The operator of a 5 t hoist pulls a 5 x 25 mm hand chain, 17 mm wide, over a wheel that must take 500 mm of it a turn and run on the drive shaft's two-start Tr18x8 thread, so that lifting screws it against a friction disc of 46.5 to 80 mm diameter. From that disc's face, a 46 mm brake hub projects 11 mm toward the wheel and comes 2 mm nearer with wear, the chain's plane is at 19.5 mm, and a check washer lies from 31 to 36 mm with a 14 mm wide arm reaching 35 mm from the axis, which must stop the wheel after 30° of backing off. A cover with an 84 mm opening stands at 2.3 mm, another at 37 mm, and chain guides limit the diameter to 180 mm; pull reaches 450 N, it works outdoors, and 3,000 are needed a year.

Ten pockets, each taking one flat and one standing link, give 10 × 50 = 500 mm a turn. A lathe cannot cut such pockets, so the wheel is sand cast with a ring core that forms groove and pockets together. Ductile iron also stands the jerks of the chain.

Each pocket floor is 35.5 x 19 mm for a link of 35 x 17, and its ends flare 25° so that links swing in and out. The rim is 29 mm wide, which leaves walls of 4 to 5 mm beside the pockets.

The brake face matches the disc at 80 mm. Its 48 mm recess is 14 mm deep: 11 for the hub, 2 for wear and 1 that stays free. A depth of 13 mm would leave no clearance at full wear, and a brake hub that touches the recess's floor takes the pressure off the disc and lets the load fall.

A cast dog, 13 mm square, stands on the back of the brake face's ring, where the iron is 22.5 mm thick, and meets the arm about 30 mm from the axis. A 450 N pull puts 36 N m / 30 mm = 1.2 kN on it, about 33 MPa at its root. It stops the wheel by its flank, before the hub can jam on the washer.

The part in FreeCAD (millimetres):

```python
"""Hand wheel.

z lies along the drive shaft. The friction disc's face is at z = -51.5, and distances from it toward the wheel run to -z.
With the brake closed, the check washer's arm points along +x.
"""

import math
import FreeCAD as App
import Part
from FreeCAD import Vector

HAND_CHAIN = (5, 25, 17, 10)
HAND_POCKET = (35.5, 19, 25, 5, 2)
SHEAVE_END = 37
THREAD_D, THREAD_PITCH, THREAD_STARTS, THREAD_TIP = 18, 4, 2, 1.4  # ISO 2904 Tr18x8(P4)
LEAD = THREAD_PITCH * THREAD_STARTS
DISC_D, DISC_T, BOSS_D, HUB_T, RATCHET_T = 80, 2, 46, 5, 5
HUB_Z = -SHEAVE_END - 0.5
RATCHET_Z = HUB_Z - HUB_T - DISC_T
BRAKE_FACE = RATCHET_Z - RATCHET_T - DISC_T
HAND_Z, HAND_D, HAND_W, HAND_BOSS, HAND_HUB_END = -71, 175, 29, 34, -80
BACK_OFF = 30  # degrees, until the hand wheel's dog meets the check washer's arm
WASHER_Z = HAND_HUB_END - 2.5
ARM_W = 14
DOG_AT, DOG_W, DOG_END, DOG_DRAFT = 30, 13, WASHER_Z - 4, 2


def rounded(corners):
    """A closed wire with corners (x, y, radius)."""
    bends = []
    for i, (x, y, radius) in enumerate(corners):
        here = Vector(x, y, 0)
        if not radius:
            bends.append((here, None, here))
            continue
        before = (Vector(*corners[i - 1][:2], 0) - here).normalize()
        after = (Vector(*corners[(i + 1) % len(corners)][:2], 0) - here).normalize()
        half = before.getAngle(after) / 2
        reach = radius / math.tan(half)
        middle = here + (before + after).normalize() * (radius / math.sin(half) - radius)
        bends.append((here + before * reach, middle, here + after * reach))
    edges = []
    last = bends[-1][2]
    for start, middle, end in bends:
        edges.append(Part.LineSegment(last, start).toShape())
        if middle is not None:
            edges.append(Part.Arc(start, middle, end).toShape())
        last = end
    return Part.Wire(edges)


def turned(outline):
    """A round piece about z from its outline (r, z, corner radius)."""
    face = Part.Face(rounded(outline))
    face.rotate(Vector(0, 0, 0), Vector(1, 0, 0), 90)
    return face.revolve(Vector(0, 0, 0), Vector(0, 0, 1), 360)


def rod(diameter, z0, z1):
    return Part.makeCylinder(diameter / 2, z1 - z0, Vector(0, 0, z0))


def seat_radius(chain):
    """From a pocket wheel's axis to the middle of a link that lies flat."""
    wire, pitch, _, pockets = chain
    half = math.pi / pockets
    return ((pitch + wire) * math.cos(half) + pitch - wire) / 2 / math.sin(half)


def slot(x, length, width):
    """A slot's outline across the x axis, with its length along y."""
    a, r = (length - width) / 2, width / 2
    return Part.Wire([
        Part.LineSegment(Vector(x, -a, -r), Vector(x, a, -r)).toShape(),
        Part.Arc(Vector(x, a, -r), Vector(x, a + r, 0), Vector(x, a, r)).toShape(),
        Part.LineSegment(Vector(x, a, r), Vector(x, -a, r)).toShape(),
        Part.Arc(Vector(x, -a, r), Vector(x, -a - r, 0), Vector(x, -a, -r)).toShape(),
    ])


def pockets(chain, size):
    """Their ends flare, so that a flat link swings in and out past the teeth."""
    (wire, _, _, count), (length, width, end_flare, side_flare, corner) = chain, size
    bottom = seat_radius(chain) - wire / 2 - 0.03
    outlines = []
    for height in (0, 2.5 * wire):
        outlines.append(slot(bottom + height,
                             length + 2 * height * math.tan(math.radians(end_flare)),
                             width + 2 * height * math.tan(math.radians(side_flare))))
    pocket = Part.makeLoft(outlines, True, True)
    pocket = pocket.makeFillet(corner, [e for e in pocket.Edges if abs(e.CenterOfMass.x - bottom) < 1e-3])
    return [pocket.rotated(Vector(0, 0, 0), Vector(0, 0, 1), 360 * k / count) for k in range(count)]


NUT_BORE = THREAD_D - THREAD_PITCH
NUT_ROOT = THREAD_D + 0.5
THREAD_RELIEF = HUB_Z - 7


def thread_grooves(floor, mouth, phase, z0, z1):
    """The grooves of the brake thread from z0 to z1, one for each start; one crosses +x at z = phase."""
    narrow = THREAD_TIP / 2
    wide = narrow + abs(mouth - floor) / 2 * math.tan(math.radians(15))
    first = math.floor((z0 - phase - LEAD - wide) / THREAD_PITCH) + 1
    turns = math.ceil((z1 + wide - phase - first * THREAD_PITCH) / LEAD)
    helix = Part.Wire(Part.makeLongHelix(LEAD, turns * LEAD, floor / 2, 0))
    profile = Part.makePolygon([
        Vector(floor / 2, 0, -narrow),
        Vector(mouth / 2, 0, -wide),
        Vector(mouth / 2, 0, wide),
        Vector(floor / 2, 0, narrow),
        Vector(floor / 2, 0, -narrow),
    ])
    groove = helix.makePipeShell([profile], True, True)
    if groove.Volume < 0:
        groove.reverse()
    return [groove.translated(Vector(0, 0, phase + (first + k) * THREAD_PITCH)) for k in range(THREAD_STARTS)]


NUT_PHASE = THREAD_PITCH / 2
HUB_END = THREAD_RELIEF - THREAD_D
HAND_RECESS = (BOSS_D + 2, HUB_END - 3)  # 2 mm for the discs to wear, and 1 mm that stays free
HAND_GROOVE = [(69.5, -3.5, 2), (81, -4.25, 0), (HAND_D / 2, -10, 0), (HAND_D / 2 + 15, -10, 0)]


def hand_wheel_blank():
    """Hub, web, rim and dog; z = 0 in the hand chain's plane."""
    face, back, rim, side = BRAKE_FACE - HAND_Z, HAND_HUB_END - HAND_Z, HAND_D / 2, HAND_W / 2
    wheel = turned([(0, back, 0), (HAND_BOSS / 2, back, 0), (HAND_BOSS / 2 + 2, -3, 3), (63, -3, 4), (71, -side, 3), (rim - 0.5, -side, 1.5), (rim, 0, 0), (rim - 0.5, side, 1.5),
                    (71, side, 3), (63, 3, 4), (DISC_D / 2 + 1, 3, 4), (DISC_D / 2, face, 0), (0, face, 0)])
    web = HAND_Z - 3
    draft = math.tan(math.radians(DOG_DRAFT))
    lean = (web - WASHER_Z - LEAD * BACK_OFF / 360) * draft
    x, y = DOG_AT, (ARM_W + DOG_W) / 2 - lean
    turn = App.Rotation(Vector(0, 0, 1), BACK_OFF)
    outlines = []
    for depth in (0, web - DOG_END):
        inset = depth * draft
        half, corner = DOG_W / 2 - inset, 2.5 - inset
        outline = rounded([(x - half, y - half, corner), (x + half, y - half, corner),
                           (x + half, y + half, corner), (x - half, y + half, corner)])
        outline.Placement = App.Placement(Vector(0, 0, -3 - depth), turn)
        outlines.append(outline)
    wheel = wheel.fuse(Part.makeLoft(outlines, True, True)).removeSplitter()
    root = turn.multVec(Vector(x, y, 0)) + Vector(0, 0, -3)
    return wheel.makeFillet(2, [e for e in wheel.Edges
                                if abs(e.CenterOfMass.z + 3) < 1e-3 and e.CenterOfMass.distanceToPoint(root) < DOG_W * 0.75])


def hand_wheel_core():
    core = turned(HAND_GROOVE + [(r, -z, corner) for r, z, corner in reversed(HAND_GROOVE)])
    return core.multiFuse(pockets(HAND_CHAIN, HAND_POCKET))


wheel = hand_wheel_blank().cut(hand_wheel_core()).translated(Vector(0, 0, HAND_Z))
wheel = wheel.cut(rod(HAND_RECESS[0], HAND_RECESS[1], BRAKE_FACE))
wheel = wheel.cut(rod(NUT_BORE, DOG_END - 5, BRAKE_FACE + 5)).removeSplitter()
for groove in thread_grooves(NUT_ROOT, NUT_BORE - 0.4, NUT_PHASE, HAND_HUB_END, HAND_RECESS[1]):
    wheel = wheel.cut(groove)

result = wheel
Part.show(result)
```
